A short mast carries the satellite antenna beside the canopy of a spraying drone. Design the piece that holds the mast out from the body.

Datum: the axis of the first screw hole, on the body's flat underside; x and y lie in that face. The second hole is at (−8, 13) mm. Both are 10 mm deep and take 2.9 mm tapping screws from below. The mast is a tube, 16 mm outside and 13 mm bore, with its axis at (34, 18). It stands upright with its lower end level with the underside.

A 13 mm lead port at (−21, 1) must stay open. Below the face there is free room, except for a landing leg, an upright 20 mm tube with its axis at (−18, 32).

The antenna weighs 150 g and sits 95 mm up; allow three times its weight, plus constant vibration. Rain and pesticide reach everything here. One per drone, 2,000 a year.

The load is small, 0.15 × 9.81 × 3 = 4.4 N. Downward, at 38 mm from the first screw, it bends the foot with only 0.17 N·m; sideways, at 95 mm up, with 0.42 N·m. Even that puts only 3.5 MPa in two upright walls of 3 × 11 mm. Stiffness against vibration matters more than strength, so I mould a shallow pan in PA6-GF30 and don't use a flat plate.

The plate is 4 mm thick and lies on the body. A rim about 3 mm thick runs round its edge, down to 11 mm below the face, and gives the arm its depth. The screw heads sit inside the pan.

For the mast I stand a spigot on the top face, 12.8 mm across at its root and 14 mm high. It leaves 0.1 mm a side in the bore for adhesive there, and 0.25 mm at its tip, because of its 0.6° draft. A 7.6 mm core leaves it a 2.6 mm wall, so it doesn't sink, and stops short of the underside so that the pan stays closed. The outline runs 7.5 mm outside the two screws, which keeps it clear of the lead port and 4 mm from the leg, and at least 9 mm outside the mast's axis, so the whole tube end is seated. Everything draws along the mast's axis.

The model, in CadQuery:

```python
"""Mast foot."""

import cadquery as cq

DRAFT = 1
M3_CLEAR = 3.2
MAST_AT = (148, 50)
MAST_D = 16
MAST_WALL = 1.5
FOOT_SCREWS, FOOT_T, FOOT_RIM = ((114, 32), (106, 45)), 4, 11

MAST_BORE = MAST_D - 2 * MAST_WALL
SPIGOT = 14  # its height, bonded into the mast


def make_mast_foot():
    """Holds the mast out beside the canopy. x and y run from the drone's centre, so the first screw is at (114, 32); z = 0 is the body's underside, and z points up"""
    corners = [*FOOT_SCREWS[::-1], (MAST_AT[0] + 3, MAST_AT[1] - 3), (MAST_AT[0], MAST_AT[1] + 4)]
    foot = cq.Workplane("XY").polyline(corners).close().offset2D(7.5).extrude(-FOOT_RIM, taper=DRAFT)
    pocket = (
        cq.Workplane("XY", origin=(0, 0, -FOOT_RIM))
        .polyline(corners)
        .close()
        .offset2D(4.5)
        .extrude(FOOT_RIM - FOOT_T, taper=DRAFT)
    )
    spigot = cq.Workplane("XY", origin=(*MAST_AT, 0)).circle((MAST_BORE - 0.2) / 2).extrude(SPIGOT, taper=0.6)
    bore = cq.Workplane("XY", origin=(*MAST_AT, SPIGOT)).circle(7.6 / 2).extrude(-SPIGOT - 1.5, taper=DRAFT)
    screws = cq.Workplane("XY").pushPoints(FOOT_SCREWS).circle(M3_CLEAR / 2).extrude(2 * FOOT_T, both=True)
    return foot.cut(pocket).union(spigot).cut(bore).cut(screws)


result = make_mast_foot()
```
